The left and right walls of the robot's filter basket each have four open windows. We need the filter panel that covers them from inside and stops sand down to 0.2 mm. The basket is polypropylene.

On the wall's inner face, x runs toward the robot's tail and y up, with zero at deck height, straight above the wheel axle. The outer corners of the window group are (31.5, -126.9), (83.9, -126.9), (87.7, -7.2) and (4.0, -7.2). Between the windows run one upright and one level bar, each 6.4 mm wide. The wall is flat only from x = 28 to 88 at the bottom and from -1 to 92 at the top; beyond that it curves into the corners.

Water flows outward through it, and a clogged filter sees up to 0.05 bar. It gets rinsed with a garden hose. 40,000 a year for both sides.

Woven polypropylene with 180 micron openings stops 0.2 mm sand, and being the same plastic as the basket it can be welded on without glue or a frame. It is 40% open and 0.3 mm thick.

The panel is a plain four-sided piece, cut with a steel-rule die. It reaches 3.2 mm past the windows on every side, which gives a weld seam as wide as half a bar, and stops about 1 mm before the wall starts to curve, so it lies flat. The corners are (29, -130), (87, -130), (91, -4) and (0, -4).

One panel covers all four windows. The outward flow presses it against the two middle bars, so the 0.05 bar only ever acts on spans of a single window. Welding it to those bars as well keeps the spans that short when a garden hose hits it from outside and pushes it inward. Turned over, the same cut fits the opposite wall, so both sides share one die.

The part in FreeCAD (millimetres):

```python
"""Side filter mesh."""

import FreeCAD as App
import Part
from FreeCAD import Vector

DECK_Z = 150
MESH_T = 0.3
WINDOW_Z = (24, 142)


def basket_walls():
    """For the right, left, front and rear wall: the outline of its mesh."""
    walls = []
    for up, spans in (
            ((0.03, 0), ((29, 87), (0, 91))), ((-0.03, 0), ((-87, -29), (-91, 0))),
            ((0, 0.23), ((-61, 61), (-65, 65))), ((0, -0.03), ((-69, 69), (-73, 73)))):
        up = Vector(*up, 1)
        low, high = ((z - DECK_Z) * up.Length for z in (WINDOW_Z[0] - 4, WINDOW_Z[1] + 4))
        walls.append([Vector(spans[0][0], low, 0), Vector(spans[0][1], low, 0),
                      Vector(spans[1][1], high, 0), Vector(spans[1][0], high, 0)])
    return walls


wall = 0

points = basket_walls()[wall]
mesh = Part.Face(Part.makePolygon(points + points[:1])).extrude(Vector(0, 0, MESH_T))

result = mesh
Part.show(result)
```
